- One of four legs on which a 128 g toy quadcopter stands and lands.
- It goes on a round stub under the body: 4.6 mm diameter, 4.5 mm long, its end chamfered and its root rounded at 0.25 mm. The shoulder above the stub is 7.2 mm across and must stand 15 mm above the floor.
- The craft's belly then hangs 4.7 mm above the floor.
- Worst case is a 1 m fall onto a hard floor, 1.26 J shared by four legs. The leg should yield before the stub or the thin shell around it breaks.
- Pushed on by hand at the end of the line, without glue or screws; it must not drop off in flight.
- Summer heat, damp storage, rough ground.
- 400,000 a year.

A rigid leg would pass the whole blow to the stub, so this one is soft: TPU of 90 Shore A, moulded as a plain hollow cup.

It is 15 mm tall and tapers from 7.2 mm at the shoulder to 5.2 mm at the floor. The bore is 4.4 mm, so it stretches by 0.2 mm over the stub and holds by its own grip. A small flare at the mouth clears the stub's rounded root and helps it on.

Below the stub the hollow narrows to 2.6 mm and ends in a 1.3 mm floor. With walls of 1.1 to 1.4 mm the leg should give way at about 40 N, an estimate still to be tested. Over the 4.7 mm until the belly touches, four legs then take at best 4 x 40 x 0.0047 = 0.75 J; the belly must bear the rest.

The soft material lets the mould strip the cup off its core.

The model, in OpenSCAD:

```openscad
// Foot. A hollow leg of TPU, 90 Shore A, stretched over its stub. It gives way at about 40 N, and so spares the shell.

$fn = 96;

SEAM_Z = 27;  // above the floor
FOOT_SEAT_H = -12;
FOOT_D = [7.2, 5.2];
FOOT_WALL = 1.3;
FOOT_STUB = [4.6, 4.5];
FOOT_GRIP = 0.2;
FOOT_FILLET = 1.2;

shoulder = SEAM_Z + FOOT_SEAT_H;
bore = (FOOT_STUB[0] - FOOT_GRIP) / 2;
tip = FOOT_D[1] / 2;

lean = atan((FOOT_D[0] / 2 - tip) / shoulder);  // of the outer side, from vertical
fillet_x = tip - FOOT_FILLET / tan(45 + lean / 2);
fillet_steps = 24;

hollow = [
    [bore + 0.3, shoulder],
    [bore, shoulder - 0.4],
    [bore, shoulder - FOOT_STUB[1]],
    [tip - FOOT_WALL, FOOT_WALL],
    [0, FOOT_WALL]
];

rounded_tip = [
    for (i = [0 : fillet_steps])
        let (a = -90 + (90 - lean) * i / fillet_steps)
        [fillet_x + FOOT_FILLET * cos(a), FOOT_FILLET + FOOT_FILLET * sin(a)]
];

rotate_extrude()
    polygon(concat([[0, 0]], rounded_tip, [[FOOT_D[0] / 2, shoulder]], hollow));
```
